When a vacuum pump stops, this moving piece of its exhaust valve must shut against 1 bar; in running, up to 1,500 L/min of gas at up to 110 °C lifts it. Measured from the seat's end face, the 20 mm bore opens over its last 1.6 in a 45° cone to 23.2, and the room beyond is 33 across up to a web at 18, which is 10 thick and has a 7 mm guide hole with gas holes from 7 off the axis. An FKM O-ring 17 x 2 seals, a spring 10.5 across in 0.6 wire stands on the web and is 15 long when shut, the open valve should pass no less than the bore's 314 mm², and the year's need is 1,000.

It must slide dry in hot gas, so it is turned from PTFE in one piece.

- **Disc 25 x 3:** it leaves 364 mm² round it in the 33 room, more than the bore. Its rim overlaps the seat's face by 0.9 and takes the closing force of 42 N at about 0.6 MPa.
- **Ring groove:** a 19.6 head in front of the disc enters the bore. The ring is stretched 15% over it and grips a 17.5 root, so the gas cannot blow it off.
- **Hub 8.7:** it centres the spring and meets the web after 8.5 of lift. The head then stands 5 clear of the seat and opens about 370 mm².
- **Stem 6.75:** of its 0.25 play in the guide, heat takes about 0.1. It is long enough to fill the whole guide when shut.

The part in CadQuery (millimetres):

```python
"""Poppet."""

import cadquery as cq

LEAD_IN = 0.5
RETURN_D = 22
SEAT_COLLAR = 6
SEAT_L = 26
SEAT_RING = 17
SEAT_BORE = RETURN_D - 2
POPPET_DISC = 25
WEB_AT = 38
WEB_T = 10
POPPET_T = 3
POPPET_LIFT = 8.5
POPPET_GUIDE = 7
RING_STRETCH, RING_SLOT, HEAD_T, HEAD_PLAY = 0.5, 2.15, 1.2, 0.4
SPRING_D = 10.5
SPRING_WIRE = 0.6
POPPET_SPRING_L = WEB_AT - (SEAT_L - SEAT_COLLAR) - POPPET_T


def turned(points):
    """Revolves (diameter, z) corners about z."""
    return (
        cq.Workplane("XZ")
        .polyline([(d / 2, z) for d, z in points])
        .close()
        .revolve(360, (0, 0, 0), (0, 1, 0))
    )


disc = POPPET_DISC
thick = POPPET_T
bore = SEAT_BORE
seal = SEAT_RING
lift = POPPET_LIFT

hub, end = thick + POPPET_SPRING_L - lift, thick + POPPET_SPRING_L + WEB_T + 1
pilot, stem = SPRING_D - 3 * SPRING_WIRE, POPPET_GUIDE - 0.25  # hot PTFE swells by 0.1
head, root, tip = bore - HEAD_PLAY, seal + RING_STRETCH, -RING_SLOT - HEAD_T

result = turned([
    (0, tip), (head - 2 * LEAD_IN, tip), (head, tip + LEAD_IN), (head, -RING_SLOT), (root, -RING_SLOT), (root, 0),
    (disc, 0), (disc, thick - 1), (disc - 2, thick), (pilot, thick), (pilot, hub), (stem, hub),
    (stem, end - LEAD_IN), (stem - 1, end), (0, end),
])
```
